- Seals a disinfectant tank's filling neck against its flat metal cover, so that fog leaves only by its column.
- Datum: the middle of the neck's opening.
- The neck's opening is 190 × 256 with 30 mm corners; its wall is 4 thick, and its rim is the face to seal on.
- In one long side the rim has a 10 mm slot for a cable. A slit rubber grommet fills it, flush with the rim, and the seal has to press it shut.
- With the cover screwed down, 6.5 mm is left between rim and cover. The neck is moulded and trimmed, so allow 1 mm either way.
- The cover may sit 2 mm off sideways.
- The cover is held by only four screws, so the seal has to be soft.
- Room: inside an opening of 220 × 286 round the neck.
- Opened for service now and then; it should stay with the cover. Chlorinated fog. 120 a year.

A gap that varies by 1 mm either way, closed by four screws, rules out solid rubber. I use self-adhesive, closed-cell EPDM foam, which sticks to the cover and lifts off with it.

It is 10 mm thick. In the nominal gap of 6.5 mm it is squeezed by 35%; at the ends of the tolerance by 25% and 45%. It seals at the wide end and isn't crushed flat at the narrow one.

The ring is 10 mm wide and centred on the 4 mm rim, so 3 mm stand over on each side. That takes the cover's 2 mm of sideways error. The outline comes to 204 × 270 mm outside and 184 × 250 mm inside, with corners that follow the neck.

It is laser-cut as one closed ring. Strip laid round the rim would be cheaper, but would leave a joint to leak.

The model, in CadQuery:

```python
"""Cover gasket. It sticks to the cover and is drawn free; the rim of the tank's neck squeezes it by 35%. The middle of the neck's opening is at x = 0, y = 52; z = 0 is the face toward the rim."""

import cadquery as cq

ROTO_T = 4
FILL_W = 190
FILL_YS = (-76, 180)
FILL_R = 30
FILL_Y, FILL_L = sum(FILL_YS) / 2, FILL_YS[1] - FILL_YS[0]
GASKET_W, GASKET_T = 10, 10


def fill_opening(thick, grow=0):
    return (
        cq.Workplane("XY")
        .center(0, FILL_Y)
        .rect(FILL_W + 2 * grow, FILL_L + 2 * grow)
        .extrude(thick)
        .edges("|Z")
        .fillet(FILL_R + grow)
    )


thick = GASKET_T

plate = fill_opening(thick, (ROTO_T + GASKET_W) / 2).cut(fill_opening(thick, (ROTO_T - GASKET_W) / 2))

result = plate
```
